Each plug of a DC surge protector has two flat blades, and each blade needs a spring contact in the base: 360,000 contacts a year. The blade is 7 x 1 mm, comes from above and stops with its tip 2.8 mm over the copper on which the contact stands. That copper is at least 7 mm wide, and a plastic ceiling lies 8.8 mm above it. The contact carries surges of 30 kA (8/20 µs) and should resist withdrawal with 8 to 20 N, in air of -40 to 80 °C.

Contact force and surge both want two sprung legs, so I form one 7.5 mm wide strip of 0.5 mm phosphor bronze into a base with two legs that lean together. Both legs carry the current, which gives 7.5 mm². The base is welded to the copper.

The legs pinch 6.7 mm above the seat, so the blade passes the pinch by nearly 4 mm and small height errors don't matter. Above it the tips flare outward to catch the blade, and they stay under the ceiling.

A blade spreads each leg by nearly 0.4 mm. Taken as an 8 mm cantilever, the leg then presses with about 18 N. Two legs at a friction of 0.3 resist with 11 N. Bending at the root is about 18 x 6.7 / 0.31 = 390 MPa, which spring-temper bronze can take. The strip is tinned for a steady contact, and its bends have an inside radius of 1 mm, two thicknesses.

CAD program (OpenSCAD, mm):

```openscad
// Socket clip. Drawn free: a blade spreads each leg by 0.36, which then presses with about 18 N.

$fn = 96;

BAR_W = 7.5;
CLIP_T = 0.5;
CLIP_R = 1;
CLIP_LINE = [[-1.5, 8.4], [-0.05, 6.9], [-4.4, CLIP_T / 2], [4.4, CLIP_T / 2], [0.05, 6.9], [1.5, 8.4]];

function unit(v) = v / norm(v);
function left(a) = [-sin(a), cos(a)];
function heading(p, q) = atan2(q[1] - p[1], q[0] - p[0]);

// The arc that rounds corner q between p and s, shifted to the left by side.
function corner(p, q, s, r, side) =
    let (
        a = unit(q - p),
        b = unit(s - q),
        turn = atan2(cross(a, b), a * b),
        start = heading(p, q),
        signed_r = sign(turn) * r,
        centre = q - a * r * tan(abs(turn) / 2) + signed_r * left(start),
        steps = ceil($fn * abs(turn) / 360)
    )
    [for (i = [0 : steps]) centre + (side - signed_r) * left(start + turn * i / steps)];

// The line with rounded corners, shifted to the left by side.
function shifted(line, r, side) =
    let (n = len(line))
    concat(
        [line[0] + side * left(heading(line[0], line[1]))],
        [for (i = [1 : n - 2]) each corner(line[i - 1], line[i], line[i + 1], r, side)],
        [line[n - 1] + side * left(heading(line[n - 2], line[n - 1]))]
    );

// The edge view of a strip, bent about its middle line with this inner radius.
module bent(line, thickness, radius) {
    r = radius + thickness / 2;
    one_side = shifted(line, r, thickness / 2);
    other_side = shifted(line, r, -thickness / 2);
    polygon(concat(
        one_side,
        [for (i = [len(other_side) - 1 : -1 : 0]) other_side[i]]
    ));
}

module strip(line, thickness, radius, width) {
    rotate([90, 0, 0])
        linear_extrude(height = width, center = true)
            bent(line, thickness, radius);
}

strip(CLIP_LINE, CLIP_T, CLIP_R, BAR_W);
```
